- A forked arm holds a tool head on one cross pin. This part seats the pin in a prong; there is one per prong.
- Measured from the arm's centre line, each prong has two 2.5 mm side plates, at 65 to 67.5 mm and 97.5 to 100 mm. Both are rounded at 23 mm radius about the pin's axis, but their sloping lower edge passes 21.8 mm from it; their holes will be cut to suit.
- The pin is 19.95 mm thick. A retaining ring sits on it 111.5 mm from the centre line.
- Between the prongs turns a bush with a 30 mm flange, whose face lies at 62.5 mm. It needs 0.5 mm of end play and a flat face to run against.
- Load: up to 6.6 kN per prong, for a moment, when the head catches.
- Concrete splashes and daily hosing. 600 a year.

One ring through both side plates gives the pin a long seat and ties the plates together. It runs from 63 to 111 mm, so it is 48 mm long. That puts its inner face 0.5 mm from the bush's flange and its outer face 0.5 mm from the retaining ring.

The outside is 34 mm: larger than the 30 mm flange, so the whole flange runs on it, yet at least 4.6 mm of side plate remains around its 34.4 mm hole for the weld. The wall is 7 mm.

The 20.1 mm bore is reamed after welding, since heat pulls it out of line. Mean pressure under the pin is 6,600 / (20 × 48) = 7 MPa, so mild steel is enough; S235 also welds easily.

It is faced from thick-walled tube, which leaves little to bore. Both ends have 0.5 mm chamfers. The bore and running face stay free of paint.

The part in FreeCAD (millimetres):

```python
"""Tip boss. z is the pin's axis and points outward; z = 0 is the inner face, 63 mm from the arm's centre line."""

import FreeCAD as App
import Part
from FreeCAD import Vector

PIN_PLAY = 0.1
PRONG_Y = 65
BOSS_D = 34
ARM_PIN_D = 20
ARM_PIN_Y = 111


def turned(profile):
    """Corners (radius, z), revolved about z."""
    points = [Vector(r, 0, z) for r, z in profile]
    face = Part.Face(Part.makePolygon(points + points[:1]))
    return face.revolve(Vector(0, 0, 0), Vector(0, 0, 1), 360)


def ring_profile(bore, d, z0, z1, c):
    a, b = bore / 2, d / 2
    return [(a + c, z0), (b - c, z0), (b, z0 + c), (b, z1 - c), (b - c, z1), (a + c, z1), (a, z1 - c), (a, z0 + c)]


TIP_BOSS_L = ARM_PIN_Y - PRONG_Y + 2
bore = ARM_PIN_D + PIN_PLAY
d = BOSS_D
length = TIP_BOSS_L
c = 0.5

ring = turned(ring_profile(bore, d, 0, length, c))

result = ring
Part.show(result)
```
